This is the pressure tube of a cylinder that helps a robot's shoulder carry its arm. From its rear end, which is welded to a flat steel eye 80 mm wide, a 50 mm long, 63 mm piston works with its front face between 57 and 271 mm, or 326 mm in a crash; a steel head with its front face at 360 mm surrounds the front end and is bored to suit, and a 63 mm sealed spigot enters 28 mm from that face. Oil in front of the piston enters from the head on two opposite sides at 326 mm, reaches 250 bar on a hot day and 320 bar before a safety disc opens, and pulls with 52 kN; 300 a year.

Drawn S355 tube has the strength, welds well to eye and head, and needs little machining.

The bore is 63 mm to H8, honed after welding because the welds pull it in. With 75 mm outside, the 6 mm wall sees 145 MPa at 250 bar and 185 MPa at 320 bar, about half of yield. The 52 kN pull adds 40 MPa along the tube.

The outer edge of the rear end has a bevel of 5 mm at 45 degrees, so that the weld fills the wall down to a 1 mm root. Over those 5 mm the pull makes about 47 MPa. The eye stands out only 2.5 mm at each side of the tube, so a fillet on a square end would have a throat of 1.8 mm and see about 125 MPa, three times the tube's own stress, under a pull that changes with every stroke. It could crack from the root.

The tube is 354 mm long, so its front end lies 6 mm inside the head's face and leaves room there for a sunken weld. The bore opens by 1 mm on the radius over the last 3 mm, so the spigot's seal slides in without being cut.

Two 8 mm holes at 326 mm let the oil through. The spigot ends at 332 mm, so they stay 1.5 mm clear of it, rounded edges included. In normal work the piston stops 50.5 mm before their edge, so its seal doesn't rub over them. But the piston goes in from the front, and its seal then crosses both holes, whose inner edges could cut it if they were sharp. So they are rounded by 0.5 mm after honing, before the piston goes in.

The part in CadQuery (millimetres):

```python
"""Balancer barrel."""

import cadquery as cq

LEAD_IN = 0.6
BAL_BORE = 63
BAL_BARREL = 75
REAR_EYE_FLAT = 60
HEAD_X = 362
HEAD_L = 58
PORT_X = 386
PORT_D = 8
WELD_SUNK = 6
WELD_BEVEL = 5  # at the rear end, where the eye leaves no room for a fillet
PORT_ROUND = 0.5  # the piston's seal crosses the ports when it goes in

BARREL_L = HEAD_X + HEAD_L - WELD_SUNK - REAR_EYE_FLAT  # its front weld lies sunk in the head's bore
BARREL_PROFILE = [
    (BAL_BORE / 2, 0),
    (BAL_BARREL / 2 - WELD_BEVEL, 0),
    (BAL_BARREL / 2, WELD_BEVEL),
    (BAL_BARREL / 2, BARREL_L - LEAD_IN),
    (BAL_BARREL / 2 - LEAD_IN, BARREL_L),
    (BAL_BORE / 2 + 1, BARREL_L),
    (BAL_BORE / 2, BARREL_L - 3),
]
PORT_Z = PORT_X - REAR_EYE_FLAT

# the seam of its faces lies away from the ports
barrel = cq.Workplane("YZ").polyline(BARREL_PROFILE).close().revolve(360, (0, 0, 0), (0, 1, 0))

ports = cq.Workplane("YZ", origin=(0, 0, PORT_Z)).circle(PORT_D / 2).extrude(BAL_BARREL, both=True)
barrel = barrel.cut(ports)

# the ports' inner edges, after honing
barrel = barrel.edges(
    cq.selectors.BoxSelector(
        (-BAL_BORE / 2 - 1, -PORT_D, PORT_Z - PORT_D),
        (BAL_BORE / 2 + 1, PORT_D, PORT_Z + PORT_D),
    )
).fillet(PORT_ROUND)

result = barrel
```
